This sliding piece holds a toy's swing arm at either end of its 145° swing. Distances are from the arm's upright hinge axis.

Requirements:
- It slides toward the axis in a blind pocket, 6.3 mm wide in the direction of swing and 7.5 mm high at its floor. Its sides open by 0.6° each toward the mouth. The pocket's floor lies 10 mm from the axis and its mouth 4 mm.
- The arm's knuckle has a radius of 3.8 mm and two square notches, whose corners lie 2.6 mm from the axis.
- A coil spring, 4 mm across, stands on the pocket's floor. It is 4.7 mm long at 11 N, when the piece is seated, and gives about 20 N on the crest.
- The piece must be free to retreat 0.8 mm, and must stop before the spring closes up at 3 mm.
- 5,000 folds, dry and without grease; 200,000 a year.

Sliding under 20 N for thousands of folds without grease points to acetal, which runs well on plastic. It is injection moulded.

The nose is a ridge of 1 mm radius. In a square notch it touches both flanks, with its centre 4.0 mm from the axis. On the knuckle's crest the centre lies at 4.8 mm, so the piece retreats 0.8 mm. Its back stops on the pocket's floor after 1.0 mm, with the spring still 3.7 mm long.

The body is 6.2 mm wide at its face and tapers toward its back as the pocket does, which leaves 0.2 mm of play in the direction of swing, where play would be felt. Over the height it is only 6.7 mm. No load acts that way, and the 0.9 mm of room clears the stub of the gate. A 4.2 mm cup in the back holds the spring straight.

The part in CadQuery (millimetres):

```python
"""Detent."""

import math
import cadquery as cq

DRAFT = 1.0
RIB_DRAFT = 0.6
GAP = 0.2  # each end of the ridge is set back so far, and the cup is so much wider than the spring
LEAD_IN = 0.3  # chamfer round the back
ARM_AXIS = (28, 148)
DETENT_SIZE = (6.2, 7.4)
DETENT_NOSE_R = 1
NOTCH_R = 2.6
DETENT_X = ARM_AXIS[0] - NOTCH_R - DETENT_NOSE_R * math.sqrt(2)  # the nose's centre, seated in its square notch
DETENT_FLOOR_X, DETENT_TRAVEL = 18, 1
DETENT_FACE, DETENT_SEAT = 0.3, 1.3  # its face and the spring's seat lie so far behind the nose's centre
DETENT_SPRING_D = 4
DETENT_GATE_ROOM = 0.7  # its flanks guide it; over its height, which bears no load, it is so much lower than DETENT_SIZE, to clear its gate's stub


def make_detent():
    """A plunger whose ridge clicks into the arm's knuckle.

    The origin is the nose's centre, 4.0 from the hinge axis when seated; z points to that axis, x along the swing, and y is upright.
    ARM_AXIS, DETENT_X and DETENT_FLOOR_X are places in the toy, whose middle is at x = 0.
    """
    back = DETENT_FLOOR_X + DETENT_TRAVEL - DETENT_X
    width, height = DETENT_SIZE[0], DETENT_SIZE[1] - DETENT_GATE_ROOM
    body = (
        cq.Workplane("XY", origin=(0, 0, -DETENT_FACE))
        .rect(width, height)
        .extrude(back + DETENT_FACE, taper=RIB_DRAFT)
        .faces("<Z")
        .edges()
        .chamfer(LEAD_IN)
    )
    ridge = (
        cq.Workplane("XZ")
        .moveTo(-DETENT_NOSE_R, -DETENT_NOSE_R)
        .lineTo(DETENT_NOSE_R, -DETENT_NOSE_R)
        .lineTo(DETENT_NOSE_R, 0)
        .threePointArc((0, DETENT_NOSE_R), (-DETENT_NOSE_R, 0))
        .close()
        .extrude(height / 2 - GAP, both=True)
    )
    radius, depth = (DETENT_SPRING_D + GAP) / 2, abs(back)
    cup = cq.Solid.makeCone(
        radius,
        radius + depth * math.tan(math.radians(DRAFT)),
        depth,
        cq.Vector(0, 0, -DETENT_SEAT),
        cq.Vector(0, 0, -1),
    )
    return body.union(ridge).cut(cq.Workplane(obj=cup))


result = make_detent()
```
